The earthed core of a coaxial vacuum feedthrough. It offers a 10-32 UNF jack to the chamber and holds the insulating seal. z runs from the flange's sealing face towards the air.

- Jack's front at z = -4.6; a cable nut screws on.
- Flange, in 304: 12.6 hole from z = 1.7 to 2.5, then a 14 bore to z = 12.7. Welded at z = 1.7 from the vacuum side.
- Insulator inside: 2.6 stem from z = -3.6 to 2.7, then a 6.45 head to z = 13.4.
- Seal: an 8.5 cup whose 6.8 end reaches down to z = 13.6, with an 8.95 pilot and a 10 rim welded on at z = 20. It grows less than steel when hot.
- Outer shell: 12.6 outside, 11 bore, starting at z = 14.7, welded.
- 100 N sideways on the shell at z = 48.5; bake 450 °C.
- 300 a year.

Everything here is round about one axis, so it is turned and bored from 304 bar, the flange's own steel, which welds to it cleanly.

The 13.95 mm shank is 10.2 mm long, and its shoulder stops on the flange's ledge. On the vacuum face a groove 1.5 wide and 1.0 deep leaves a lip 0.43 mm thick, which a small laser bead can melt without heating the whole body. At 100 N the lip sees 4680 / 47.5 = 99 MPa.

At the air end a spigot of 10.95 mm centres the shell. Beyond it a 0.5 mm lip runs on for 3.8 mm to the seal's rim, thin so that it gives when hot steel outgrows the seal.

Inside, a 6.5 mm cavity bears the insulator's head, and a 2.8 mm bore clears the stem. The thread is 3 mm long and runs out into a 3.8 mm neck. That neck has a 0.5 mm wall, and must carry the cable nut's tightening torque.

The model, in CadQuery:

```python
"""Connector body."""

import cadquery as cq

FLANGE_T = 12.7
FLOOR_Z = 1.2
BARREL_D = 12.6
BOSS_D = 8.7
RELIEF_W = 1.5
LIP_SEAT_D = 12.6
WELD_Z, RELIEF_Z = FLOOR_Z + 0.5, 2.7  # the seam is sunk: its bead clears gasket and knife edge
COAX_HOLE_D, LIP_Z, SEAT_PLAY = 14, 2.5, 0.05  # bored from the air side, it leaves the flange a weld lip
NOSE_D = 4.83
NOSE_Z = -4.6
NOSE_CHAMFER = 0.5
NECK_D, NECK_Z = 3.8, -1.6
NOSE_MOUTH_D, NOSE_MOUTH_Z = 3, -3.6
NOSE_BORE_D, CAVITY_D, CAVITY_Z = 2.8, 6.5, 2.7
SEAM_Z, SPIGOT_SEAT_D, SPIGOT_Z = 14.7, 11, 16.2
RIM_D, RIM_SEAT_D, POCKET_Z, RIM_Z = 10, 9, 13, 20  # a thin lip beyond the spigot takes the sleeve's weld
EDGE = 0.2


def half_section(z, *steps):
    """Half of a stepped round that starts at z; a step is (diameter, the z where it ends)."""
    points = [(0, z)]
    for d, end in steps:
        points += [(d / 2, points[-1][1]), (d / 2, end)]
    return cq.Workplane("XZ").polyline([*points, (0, points[-1][1])]).close()


def rims(*places):
    """A filter for the round edges at the given places, each (diameter, height z)."""
    return lambda e: e.geomType() == "CIRCLE" and any(
        abs(2 * e.radius() - d) + abs(e.Center().z - z) < 0.001 for d, z in places
    )


shank_d, spigot_d = COAX_HOLE_D - SEAT_PLAY, SPIGOT_SEAT_D - SEAT_PLAY
body = half_section(
    NOSE_Z, (NOSE_D, NECK_Z), (NECK_D, FLOOR_Z), (BOSS_D, WELD_Z), (LIP_SEAT_D - SEAT_PLAY, LIP_Z),
    (shank_d, FLANGE_T), (BARREL_D, SEAM_Z), (spigot_d, SPIGOT_Z), (RIM_D, RIM_Z),
).revolve(360, (0, 0, 0), (0, 1, 0))
bore = half_section(
    NOSE_Z, (NOSE_MOUTH_D, NOSE_MOUTH_Z), (NOSE_BORE_D, CAVITY_Z),
    (CAVITY_D, POCKET_Z), (RIM_SEAT_D, RIM_Z),
).revolve(360, (0, 0, 0), (0, 1, 0))
relief = (  # the relief leaves a thin lip to weld
    cq.Workplane("XY", origin=(0, 0, WELD_Z))
    .circle(BOSS_D / 2 + RELIEF_W)
    .circle(BOSS_D / 2)
    .extrude(RELIEF_Z - WELD_Z)
)
body = body.cut(bore).cut(relief)
body = body.edges().filter(rims((NOSE_D, NOSE_Z))).chamfer(NOSE_CHAMFER)
body = body.edges().filter(rims((shank_d, LIP_Z), (spigot_d, SPIGOT_Z))).chamfer(EDGE)
body = (
    body.edges()
    .filter(rims((NOSE_BORE_D, CAVITY_Z), (CAVITY_D, POCKET_Z), (RIM_SEAT_D, RIM_Z)))
    .chamfer(EDGE)
)

result = body
```
